An aircraft's camera head has a wrap-round opening that must be closed after the cameras are in, and opened again for repair. Design the frame that closes it and carries two windows side by side.

Datum: the cameras' tilt axis. The shell is 2 mm thick and 94 mm wide. Its outside is round, radius 63 mm, from the front to 97° below forward, then flat running aft. The opening is 75 mm wide, from 3.5 mm above the axis to 69.5 mm along the flat.

The windows, 1.0 and 0.5 mm thick, meet at the middle. Together they are 80 mm wide and reach from 6 mm above the axis to 72 mm along the flat; their two outer corners at the top are rounded by 12 mm. The lens barrels begin 4 mm right and 4.5 mm left of the middle; their fronts turn at a radius of 50 mm.

A 3 mm purge screw passes at 76 mm along the flat, 5 mm right of the middle. A landing airbag presses from below with 4 kPa. Rain; 150 a year.

The windows need a seat along all four edges, including where they meet, so the frame has a middle bar. The lens barrels leave 8.5 mm between them; the bar is 7 mm wide, so it hides nothing straight ahead. But views spread, and the bar's outer face lies 14 mm or more beyond the lenses: at a wide angle it can shade the inner edge of a picture. The cameras' widest views must be drawn past the bar before the frame is made.

Under 4 kPa the bar carries about 0.16 N/mm over the 68 mm flat part. As a strip 1.05 mm thick it would reach some 70 MPa, more than PA12 stands. A rib 2.4 mm wide, reaching 4 mm in from the shell's outside, brings that to about 7 MPa and stays 9 mm clear of the lenses.

Each window lies in a rebate 1.1 mm deep, on a ledge 3.5 mm wide. The rim overlaps the shell's opening by 6.5 mm at each side for the sealant, and a longer tail at the rear takes the purge screw. Sintering makes the curved rebate and the rib in one piece.

The model, in CadQuery:

```python
"""Window frame. Closes the shell once the cameras are in. Each window is bonded in its rebate along all four edges; they meet over the ribbed middle bar."""

import math
import cadquery as cq

FAR = 2000  # past everything
CLEAR = {2: 2.2, 2.2: 2.4, 2.5: 2.7, 2.9: 3.2, 3: 3.2, 4: 4.3, 5: 5.4}  # clearance holes
BOND = 0.1  # glue line
HEAD_R = 63
HEAD_HALF = 47
HEAD_REAR = 92
HEAD_REAR_R = 52
HEAD_CORNER = 5
WINDOW_HALF = 40
WINDOW_T = 1
WINDOW_TOP = 6
WINDOW_END = 72
WINDOW_CORNER = 12
BEZEL_W, BEZEL_T, BEZEL_TAIL, BEZEL_SEAT, BEZEL_RIB = 4, 1.1, 8, 3.5, (2.4, 4)  # the frame round both windows
WINDOW_LIFT = BEZEL_T + BOND
HEAD_SLOPE = math.degrees(math.acos(HEAD_R / math.hypot(HEAD_REAR, HEAD_REAR_R)) + math.atan2(HEAD_REAR_R, HEAD_REAR))  # where the flat top leaves the round, from aft
PURGE_AT = (76, 5)


def head_band(half, wall):
    """The head seen from the side: round in front, with flat top and bottom running back to the rear wall."""
    slope = math.radians(HEAD_SLOPE)
    radius, rear = HEAD_R - wall, HEAD_REAR - wall
    rear_half = (radius - rear * math.cos(slope)) / math.sin(slope)
    corner = HEAD_CORNER - wall
    tangent = corner * math.tan(slope / 2)

    def on(x, z, r, angle, way):
        return x + r * math.cos(angle), way * (z + r * math.sin(angle))

    a, b = (on(0, 0, radius, slope, way) for way in (1, -1))
    lower, upper = (
        [on(rear - corner, rear_half - tangent, corner, slope * k / 2, way) for k in (2, 1, 0)]
        for way in (-1, 1)
    )
    return (
        cq.Workplane("XZ", origin=(0, half, 0))
        .moveTo(*a)
        .threePointArc((-radius, 0), b)
        .lineTo(*lower[0])
        .threePointArc(lower[1], lower[2])
        .lineTo(*upper[2])
        .threePointArc(upper[1], upper[0])
        .close()
        .extrude(2 * half)
    )


def band(wall):
    return head_band(HEAD_HALF, wall)


BOTTOM = cq.Location((0, 0, 0), (0, 1, 0), HEAD_SLOPE - 90) * cq.Location((0, 0, -HEAD_R))


def window_zone(inset, end=WINDOW_END):
    """All that lies over the windows, from their upper end round to their rear edge."""
    half, top = WINDOW_HALF - inset, WINDOW_TOP - inset
    rear = [(BOTTOM * cq.Location((end - inset, 0, z))).toTuple()[0][::2] for z in (-20, 20)]
    side = (
        cq.Workplane("XZ", origin=(0, HEAD_HALF, 0))
        .polyline([(0, 20), (-90, 20), (-90, -99), *rear])
        .close()
        .extrude(2 * HEAD_HALF)
    )
    return (
        cq.Workplane("XY", origin=(0, 0, top - 99))
        .box(2 * 99, 2 * half, 2 * 99)
        .edges("|X")
        .fillet(WINDOW_CORNER - inset)
        .intersect(side)
    )


middle_bar = cq.Workplane("XY").box(2 * FAR, 2 * BEZEL_SEAT, 2 * FAR)
rib = (
    head_band(BEZEL_RIB[0] / 2, -BEZEL_T / 2)
    .cut(band(BEZEL_RIB[1]))
    .intersect(window_zone(BEZEL_SEAT + 1))
)
purge = (
    cq.Workplane(cq.Plane(BOTTOM))
    .workplane(offset=-5)
    .moveTo(*PURGE_AT)
    .circle(CLEAR[3] / 2)
    .extrude(6)
)

frame = (
    band(-WINDOW_LIFT - WINDOW_T)
    .cut(band(-BOND / 2))
    .intersect(window_zone(-BEZEL_W, WINDOW_END + BEZEL_TAIL - BEZEL_W))
    .cut(window_zone(-0.2).cut(band(-BEZEL_T)))
    .cut(window_zone(BEZEL_SEAT).cut(middle_bar))
    .union(rib)
    .cut(purge)
)

result = frame
```
